- Closes the lower end of a hydraulic ram in a lift table and hinges it to the frame.
- Datum: the foot pin's axis; heights run along the ram.
- Pin: 25 mm, in two plain bushes of 28 mm outside diameter and 20 mm length. It is held by two lugs 42 mm apart, whose round ends reach 24 mm from its axis toward the ram. The ram swings about 9 degrees between them.
- A frame beam lies behind the pin, 32 mm from its axis.
- Barrel: 60 mm bore, 73 mm outside, lower end at 33 mm. Its oil port, 5 mm in diameter, is centred at 48 mm. The piston comes down to 45 mm.
- Pressure: 140 bar by design, so 14 x 2827 mm² = 39.6 kN. If the ram runs to its end stop, the same force tries to pull the barrel off this part.
- 100,000 lifts in a dry room, with no leak.
- 1000 a year.

Nearly everything here is round about the ram's axis, so I turn it from S355 bar, which also welds well to the barrel. Milling then cuts two flats, and the eye is reamed to 28 mm.

The flats leave a tang 40 mm wide. That holds both bushes end to end and has 1 mm to spare at each lug. The bushes carry 39,600 / (25 x 40) = 40 N/mm². Sharp edges on the eye would shave the bushes, which are pressed in from both sides. So both edges have a lead-in chamfer, 1 mm deep at 20 degrees to the bore, which opens the eye to 28.7 mm at the flats. Below the pin the end is a ball of 30 mm radius, which clears the beam by 2 mm at any angle. The flange starts 25 mm above the pin, so it passes the lugs' ends with 1 mm to spare.

A 7 mm spigot centres the barrel. Its top, at 40 mm, stays below the port and 5 mm short of the piston.

In normal lifting the oil presses this part straight onto its pin. The weld is pulled hard only at the end stop. Nothing seals the spigot, so oil also reaches the weld's root, 67 mm across, and adds 14 x 698 mm² = 9.8 kN to the 39.6 kN. With 3 mm bevels on both parts, the weld has about π x 70 x 3 = 660 mm², so it bears 49,400 / 660 = 75 N/mm².

The model, in CadQuery:

```python
"""Cylinder base."""

import math

import cadquery as cq

SIDES = (-1, 1)
FIT = 0.05  # taken off shafts that run or slip
BARREL_D = 73
BORE = 60
CAP_Z, BARREL_Z, FLOOR_Z, TANG_R, TANG_W, WELD_BEVEL = 25, 33, 40, 30, 40, 3
FOOT_BUSH_D = 28
BUSH_LEAD, LEAD_SLOPE = 1, 20  # chamfers for pressing in the bushes: depth, degrees to the bore


def cylinder_base_blank():
    """As turned: spigot, flange and ball end."""
    outside, spigot = BARREL_D / 2, (BORE - FIT) / 2
    mid = TANG_R * math.sqrt(0.5)
    return (
        cq.Workplane("XZ")
        .moveTo(0, -TANG_R)
        .lineTo(0, FLOOR_Z)
        .lineTo(spigot - 1, FLOOR_Z)
        .lineTo(spigot, FLOOR_Z - 1)
        .lineTo(spigot, BARREL_Z)
        .lineTo(outside - WELD_BEVEL, BARREL_Z)
        .lineTo(outside, BARREL_Z - WELD_BEVEL)
        .lineTo(outside, CAP_Z + 1)
        .lineTo(outside - 1, CAP_Z)
        .lineTo(TANG_R, CAP_Z)
        .lineTo(TANG_R, 0)
        .threePointArc((mid, -mid), (0, -TANG_R))
        .close()
        .revolve(360, (0, 0, 0), (0, 1, 0))
    )


tang_sides = (
    cq.Workplane("XY", origin=(0, 0, CAP_Z))
    .pushPoints([(0, s * (TANG_W + TANG_R) / 2) for s in SIDES])
    .rect(BARREL_D, TANG_R)
    .extrude(-(CAP_Z + TANG_R))
)
eye, half = FOOT_BUSH_D / 2, TANG_W / 2
mouth = eye + BUSH_LEAD * math.tan(math.radians(LEAD_SLOPE))
foot_bush_hole = (
    cq.Workplane("XY")
    .polyline([(0, -half), (0, half), (mouth, half), (eye, half - BUSH_LEAD), (eye, BUSH_LEAD - half), (mouth, -half)])
    .close()
    .revolve(360, (0, 0, 0), (0, 1, 0))
)

result = cylinder_base_blank().cut(tang_sides).cut(foot_bush_hole)
```
